- Upright of a small ladder frame that hangs one hull of a surface craft beneath another. Nine a year.
- It stands between two parallel rails whose facing sides are 115 mm apart.
- Through each rail comes an M5 screw on the upright's axis. It reaches 11.2 mm past the rail's face.
- Corner brackets brace it to both rails. Their M5 screws are 17 mm from the corner.
- At one station two flat stays, 5 mm thick, lie against the rails. Each has a fork, 20.4 mm wide inside, round the upright, with two opposed tongues 5.8 mm wide that reach in to 6.2 mm from the axis.
- Tension when the craft is lifted: up to 700 N.
- Sea water all day.

The stays' tongues and the bracket screws both want a slot in the side, so a 20 × 20 mm slotted profile in 6063 suits this upright. Its 6.2 mm slots take the 5.8 mm tongues, and their floors are 4 mm from the axis, 2.2 mm clear of the tips. Slot nuts hold the brackets.

The bar is sawn to 115 mm. The profile's 4.2 mm core hole is already the tapping size for M5, so each end needs only a tap, 13 mm deep. That leaves 1.8 mm beyond the screw's tip.

At 700 N the screw carries 700 / 14.2 = 49 MPa. Its 11 mm of engagement is more than twice its diameter, which suits a thread in soft aluminium.

The post is anodised after tapping.

The part in CadQuery (millimetres):

```python
"""Post."""

import cadquery as cq

HULL_PITCH = 315
PROFILE, PROFILE_CORNER, CORE_D = 20, 1.5, 4.2
SLOT_MOUTH, SLOT_LIP, SLOT_W, SLOT_SIDE, SLOT_DEEP = 6.2, 1.8, 11, 3.4, 6
RAIL_OFF = 90
POST_LEN, POST_THREAD = HULL_PITCH - 2 * RAIL_OFF - PROFILE, 13


def profile_points():
    """The outline of the slotted profile, as (x, y)."""
    half = PROFILE / 2
    slot = [(half, SLOT_MOUTH / 2), (half - SLOT_LIP, SLOT_MOUTH / 2), (half - SLOT_LIP, SLOT_W / 2), (half - SLOT_SIDE, SLOT_W / 2), (half - SLOT_DEEP, SLOT_W / 2 - SLOT_DEEP + SLOT_SIDE)]
    side = [(x, -y) for x, y in slot] + slot[::-1] + [(half, half)]
    return [(x * c - y * s, x * s + y * c) for c, s in ((1, 0), (0, 1), (-1, 0), (0, -1)) for x, y in side]


def profile(length):
    return (
        cq.Workplane("XY")
        .polyline(profile_points())
        .close()
        .extrude(length / 2, both=True)
        .edges(">(1,1,0) or <(1,1,0) or >(1,-1,0) or <(1,-1,0)")
        .fillet(PROFILE_CORNER)
        .faces(">Z")
        .workplane()
        .hole(CORE_D)
    )


post = profile(POST_LEN)
for end in ("<Z", ">Z"):
    post = post.faces(end).workplane().hole(5, POST_THREAD)  # M5 in the core

result = post
```
